A control panel has a round four-way key with a separate menu key in its middle. This part is the four-way key. A closed film covers the panel, and the operator presses through it.

Depths run from the film's back face toward the circuit board.

- The panel is 2 mm thick, with a 67 mm hole. The key must not come out through it.
- Four switches stand 26 mm from the centre: right, up, left and down. Their stems are 3.5 mm thick, with tips at 2 mm and housings from 6.5 mm. Stroke: 0.25 mm.
- The key sits on the stems alone, and the film must not hold it down.
- The menu key is 38 mm across. Its rear flange, 42 mm across, lies from 4.1 to 5.3 mm deep. This part must keep it in and let it move by itself.
- Finger force, dry indoor air.
- 30 a year.

Thirty a year do not pay for a mould, so I rout the key from PVC sheet and chamfer its front edge by 0.6 mm, where the film bends over it.

The key is 5 mm thick and stands 0.3 mm behind the film, so the film presses no switch. Its body is 66 mm across, with 0.5 mm of play all round in the panel's hole. A rear lip of 70 mm, 2.5 mm thick, stays 0.8 mm behind the panel and cannot pass it.

Four blind holes, 3.3 mm deep, take the stems. They are 0.05 mm tight, so the key holds without glue, and 1.7 mm of material remains under the finger.

The 39 mm hole in the middle frees the menu key. Behind it a recess, 43 mm across and 2 mm deep, takes that key's flange with 0.8 mm to spare in front, so either key moves through its 0.25 mm alone.

The part in build123d (millimetres):

```python
"""Direction pad. z = 0 is its rear face, 5.3 mm behind the film's back face; z runs toward the film."""

from build123d import *

X = Vector(1, 0, 0)
Z = Vector(0, 0, 1)
PRESS = 0.05
PAD_D = 66
MENU_D = 38
PAD_SWITCHES = [(26, 0), (0, 26), (-26, 0), (0, -26)]
KEY_H = 5
KEY_CHAMFER = 0.6
STEM_D = 3.5
STEM_L = 3.3
KEY_LIP = 2
KEY_LIP_T = 2.5
PAD_RECESS = 2


def aim(at, z_dir, x_dir=None):
    """The piece's origin at a point, its z along z_dir."""
    return Location(Plane(at, x_dir or (Z if abs(z_dir.X) > 0.5 else X), z_dir))


def rod(d, at, way, length, mode=Mode.ADD):
    with Locations(aim(at, way)):
        Cylinder(d / 2, length, align=(Align.CENTER, Align.CENTER, Align.MIN), mode=mode)


def bore(d, at, way, depth):
    rod(d, at, way, depth, Mode.SUBTRACT)


def key(d, lip_t, stems):
    with BuildPart() as p:
        rod(d + 2 * KEY_LIP, (0, 0, 0), Z, lip_t)
        rod(d, (0, 0, 0), Z, KEY_H)
        chamfer(p.edges().group_by(Axis.Z)[-1], KEY_CHAMFER)
        for at in stems:
            bore(STEM_D - PRESS, (*at, 0), Z, STEM_L)
    return p.part


with BuildPart() as p:
    add(key(PAD_D, KEY_LIP_T, PAD_SWITCHES))
    bore(MENU_D + 1, (0, 0, 0), Z, KEY_H)
    bore(MENU_D + 1 + 2 * KEY_LIP, (0, 0, 0), Z, PAD_RECESS)

result = p.part
```
